Two equal grates side by side form the cooking surface of a gas grill. Design one.

- It lies on a front and a rear ledge at one height. The ledges' upright backs are 419 mm apart, and the opening between the ledges is 372 mm: the front ledge is 17 mm deep and the rear one 30 mm.
- The firebox's sides stand 546 mm apart where the grates lie. Above, they step in to 526 mm, and the grates must pass there: the step is just over the grates at front and rear, and some 85 mm above the ledges in the middle.
- It must lift out by hand and must not drop off a ledge when pushed to either end.
- Up to 80 N of food may lie on one grate.
- Burners below run front to back. Sausages must not fall through.
- It must stay hot when cold food is laid on it.
- Flame, fat, salt and a scraper; 200,000 a year.

Holding heat means mass, so the grate is cast iron, 10 mm thick and about 3 kg, enamelled against salt and fat. On a sharp edge enamel runs thin and a scraper soon chips it, so the edges have a radius of 1.5 mm, above and below.

It measures 261 × 414 mm without its lug. That leaves 5 mm of play from front to back, and even pushed fully to the rear it keeps 12 mm on the front ledge, 10 mm of it flat. The plain edges of two grates side by side pass the 526 mm with 4 mm to spare, but where they lie they would leave 24 mm free. The gap between them could open that far, and a thin sausage would fall through. So the grate has a lug 9 mm proud and 40 mm long in the middle of its outer long edge, where the step is high: 540 mm over both lugs leaves at most 6 mm between the grates, and 15 mm beside them, when they lie square. The lug's side goes in first, tilted under the step while the other edge is still above the neighbouring grate, and the second grate is the same casting turned end for end.

Thirteen slots in each of two rows leave bars 5.5 mm wide on top, 2.7 mm of it flat between the radii, with gaps just under 14 mm. A cross rib 8 mm wide ties the bars in the middle. Sand casting needs draft, so every wall leans by 3° and the bars widen to about 6.5 mm below.

With 80 N spread across the middle, the fourteen bars see about 7,800 Nmm/1,300 mm³ = 6 MPa, which is little even for iron.

CAD program (CadQuery, mm):

```python
"""Grate."""

import cadquery as cq

WALL = 1.0
REAR = 243
RISER_Y = -177
GRATE_W, GRATE_PLAY, GRATE_H, GRATE_SLOTS, GRATE_BAR = 261, 5, 10, 13, 6.5
GRATE_L = REAR - WALL - RISER_Y - GRATE_PLAY
LUG_OUT, LUG_L, LUG_R = 9, 40, 4  # the lug keeps the two grates together
EDGE_R = 1.5  # enamel runs thin on a sharp edge

pitch, long = (GRATE_W - GRATE_BAR - 2) / GRATE_SLOTS, GRATE_L / 2 - 16

outline = (
    cq.Sketch()
    .rect(GRATE_W, GRATE_L)
    .push([(GRATE_W / 2, 0)])
    .rect(2 * LUG_OUT, LUG_L)
    .reset()
    .clean()
    .vertices("not(<Y or >Y)")  # the lug's corners
    .fillet(LUG_R)
    .reset()
    .vertices("<Y or >Y")  # the grate's corners
    .fillet(8)
)

result = (
    cq.Workplane("XY")
    .placeSketch(outline)
    .extrude(GRATE_H, taper=3)
    .faces(">Z")
    .workplane()
    .rarray(pitch, long + 8, GRATE_SLOTS, 2)
    .slot2D(long, pitch - GRATE_BAR + 1, 90)
    .cutBlind(-GRATE_H, taper=3)
    .faces("|Z")
    .edges()
    .fillet(EDGE_R)
)
```
